A vacuum lifter's arms come off for transport. This part holds one of the two straight arms. Distances are from the hub's axis, along the arm.

The arm is a 60 mm square tube whose inner end sits at 365 mm. It has a 12.2 mm cross hole through its sides at 385 mm, for a 12 mm pin, and an M6 thread in its face towards the glass at 495 mm.

The part is welded between two frame plates 70 mm apart. The hub's bearing housing has a radius of 61 mm, and a cup bracket on the arm begins at 719 mm. A hose clip for an M4 screw sits at 519 mm on one side, the left or the right, 22 mm behind the front plate.

Two cups load the arm with 981 N each, at 744 and 1,220 mm, either towards the glass or sideways. The cups must not droop through play. 200 a year.

A square arm between two plates asks for a square tube. Stock S355 tube of 70 x 70 x 4 mm fills the gap and leaves the arm 1 mm a side, once the inner weld seam is removed. It only needs sawing, drilling and tapping.

It runs from 70 to 565 mm. That clears the bearing housing and gives the arm 200 mm of support.

The 1 mm of play would let the cups droop, so a 7 mm hole in the back wall at 495 mm takes a bolt that draws the arm against that wall. The 13 mm pin holes sit 1 mm off the tube's middle, because the arm then lies that much nearer the back.

Sideways load is the worst case, since the pin holes weaken the stretched walls. There, 981 N x (835 + 359) mm is 1.17 kN m, and the section gives 66 MPa.

M4 threads on both sides let one piece serve either hand.

CAD program (build123d, mm):

```python
"""Straight socket. x runs outward from the tube's inner end, 70 mm from the hub's axis; z runs from the tube's middle, away from the glass."""

from build123d import *

CUP_BACK = 27
CUP_SPRING_L = 20
BRACKET_W = 50
BRACKET_T = 10
BRACKET_Z = CUP_BACK + CUP_SPRING_L
STRAIGHT_CUPS = (744, 1220)
ARM_W, SOCKET_W = 60, 70
ARM_L = 880
SOCKET_WALL = 4
TUBE_R = 6  # corner radius of stock tube
ARM_Z = BRACKET_Z + BRACKET_T + ARM_W / 2
SOCKET_BACK = ARM_Z - ARM_W / 2 - SOCKET_WALL  # a bolt draws each arm on to its socket's back wall
ARM_FRONT = ARM_Z + ARM_W / 2
SOCKET_Z = SOCKET_BACK + SOCKET_W / 2
STRAIGHT_ROOT = 70
STRAIGHT_MOUTH = 565
STRAIGHT_TIP = STRAIGHT_CUPS[1] + BRACKET_W / 2
ARM_PIN_AT = 20
SOCKET_PIN_HOLE = 13
ARM_BOLT_AT = 130
ARM_BOLT_HOLE = 7
CLIP_X, CLIP_DROP = 519, 16
UP = (Align.CENTER, Align.CENTER, Align.MIN)
CUT = Mode.SUBTRACT


def rod(d, start, end, mode=Mode.ADD):
    run = Vector(end) - Vector(start)
    with Locations(Plane(origin=start, z_dir=run)):
        Cylinder(d / 2, run.length, align=UP, mode=mode)


def box_section(w, h, wall, r, plane=Plane.YZ):
    with BuildSketch(plane) as sketch:
        RectangleRounded(w, h, r)
        RectangleRounded(w - 2 * wall, h - 2 * wall, r - wall, mode=CUT)
    return sketch.sketch


def arm_socket(root, mouth, tip):
    arm_root = tip - ARM_L - root
    with BuildPart() as socket:
        extrude(box_section(SOCKET_W, SOCKET_W, SOCKET_WALL, TUBE_R), mouth - root)
        with Locations(Plane.XZ * Pos(arm_root + ARM_PIN_AT, ARM_Z - SOCKET_Z)):
            Hole(SOCKET_PIN_HOLE / 2)
        rod(ARM_BOLT_HOLE, (arm_root + ARM_BOLT_AT, 0, 0), (arm_root + ARM_BOLT_AT, 0, -SOCKET_W), CUT)
    return socket.part


clip_x, clip_z = CLIP_X - STRAIGHT_ROOT, ARM_FRONT - CLIP_DROP - SOCKET_Z
with BuildPart() as socket:
    add(arm_socket(STRAIGHT_ROOT, STRAIGHT_MOUTH, STRAIGHT_TIP))
    rod(4, (clip_x, -SOCKET_W, clip_z), (clip_x, SOCKET_W, clip_z), CUT)  # M4 for the hose clip on either side

result = socket.part
```
